Design the piece that fixes a sealed camera to the case of the servo that tilts it, on a sewer crawler built 200 times a year. With the tilt axis as datum, z along the line of sight and y up, the servo's case is 39 mm wide, its front is at z 10, and each side has three M2 threads on a 12 mm circle round y −20, z 0, one of them toward the camera; the camera's back, 37 mm high, is at z 19 and centred on y −19, with M2 screws at ±6 across and ±15.3 up from that centre. A cable fitting already stands on the camera's back, 7 mm to the right of its centre as seen from behind: 12 mm in diameter and 8 mm tall, with a 5 mm stub that reaches 8 mm upward from its axis; the fork's arms leave 29 mm to each side, and an overturned crawler can push the camera sideways with 92 N.

The servo is held by its sides and the camera by its back, so the bracket is a plate with two ears, cut from 2 mm 5052-H32 and bent twice.

The plate lies on the camera's back and fills only 2 of the 9 mm before the servo. The cable fitting needs 8 mm of that gap, so it has to stand through the plate. The opening is a keyhole, 13 mm round with a 6 mm slot upward, and the bracket passes over the fitting and its stub.

The ears stand 39 mm apart inside. They widen from 18 mm at the servo's screws to 24 mm at the bend, where the moment is greatest. With 46 N on each at 18 mm, the 16 mm³ there see 52 MPa.

Beyond the ears the plate is 35 mm wide, which ends it where the bend begins, so no relief slots are needed. Screw holes are 2.4 mm. Each ear also has a 6 mm hole in the middle of its three.

The part in build123d (millimetres):

```python
"""Tilt bracket."""

import math
from build123d import *

CLEAR = {2: 2.4, 2.5: 2.9, 3: 3.4, 4: 4.5, 5: 5.5}
SHEET = 2  # the bracket's thickness
SERVO_W = 39
EAR_Y, EAR_R, EAR_ROOT, EAR_HOLE, EAR_PCD = -20, 9, 24, 6, 12
CAMERA_H = 37
CAMERA_Y = -19
CAMERA_Z = 19
BASE_SCREWS = [(x, y) for x in (-6, 6) for y in (-15.3, 15.3)]
ELBOW_X = -7
ELBOW_D = 12
ELBOW_STUB = 8
ELBOW_STUB_D = 5
DOWN = (Align.CENTER, Align.CENTER, Align.MAX)


def polar(radius, degrees):
    return radius * math.cos(math.radians(degrees)), radius * math.sin(math.radians(degrees))


def circle_of(diameter, count, start):
    return [polar(diameter / 2, start + k * 360 / count) for k in range(count)]


def face_at(origin, normal):
    """A place on a face, its z out of the metal."""
    return Plane(origin, z_dir=normal).location


def bored(diameter, depth):
    Cylinder(diameter / 2, depth, align=DOWN, mode=Mode.SUBTRACT)


def bent(path, thickness):
    """The section of a bent strip in XZ, from the corners of its middle line; the inside radius is one thickness."""
    with BuildSketch(Plane.XZ) as section:
        with BuildLine():
            FilletPolyline(*path, radius=1.5 * thickness)
        trace(line_width=thickness)
    return section.sketch


def mirrored(half):
    return [(-x, z) for x, z in half[::-1]] + half


def rounded(width, length, radius, holes=(), centre=(0, 0)):
    """A rounded rectangle with holes, each (places, diameter)."""
    with BuildSketch() as flat:
        with Locations(centre):
            RectangleRounded(width, length, radius)
        for places, diameter in holes:
            with Locations(*places):
                Circle(diameter / 2, mode=Mode.SUBTRACT)
    return flat.sketch


EAR_SCREWS = [(EAR_Y + y, z) for y, z in circle_of(EAR_PCD, 3, 90)]
TILT_PATH = mirrored([((SERVO_W + SHEET) / 2, CAMERA_Z - SHEET / 2), ((SERVO_W + SHEET) / 2, -EAR_R)])

root = CAMERA_Z - 2 * SHEET
with BuildPart() as bracket:
    extrude(Pos(Y=EAR_Y) * bent(TILT_PATH, SHEET), amount=EAR_ROOT / 2, both=True)
    with BuildSketch(Plane.YZ):
        with Locations((EAR_Y, 0)):
            Polygon((-EAR_R, 0), (EAR_R, 0), (EAR_ROOT / 2, root), (EAR_ROOT / 2, CAMERA_Z), (-EAR_ROOT / 2, CAMERA_Z), (-EAR_ROOT / 2, root), align=None)
            Circle(EAR_R)
    extrude(amount=SERVO_W, both=True, mode=Mode.INTERSECT)
    extrude(Pos(0, CAMERA_Y, CAMERA_Z) * rounded(SERVO_W - 2 * SHEET, CAMERA_H, 2), amount=-SHEET)
    with Locations(*[face_at((s * (SERVO_W / 2 + SHEET), y, z), (s, 0, 0)) for s in (-1, 1) for y, z in EAR_SCREWS],
                   *[(x, y + CAMERA_Y, CAMERA_Z) for x, y in BASE_SCREWS]):
        bored(CLEAR[2], SHEET)
    with Locations(face_at((0, EAR_Y, 0), (1, 0, 0))):
        Hole(EAR_HOLE / 2)
    with BuildSketch(Pos(ELBOW_X, CAMERA_Y, CAMERA_Z)):  # a keyhole, which passes over the feed-through
        Circle(ELBOW_D / 2 + 0.5)
        RectangleRounded(ELBOW_STUB_D + 1, ELBOW_STUB + 3, 1, align=(Align.CENTER, Align.MIN))
    extrude(amount=-SHEET, mode=Mode.SUBTRACT)

result = bracket.part
```
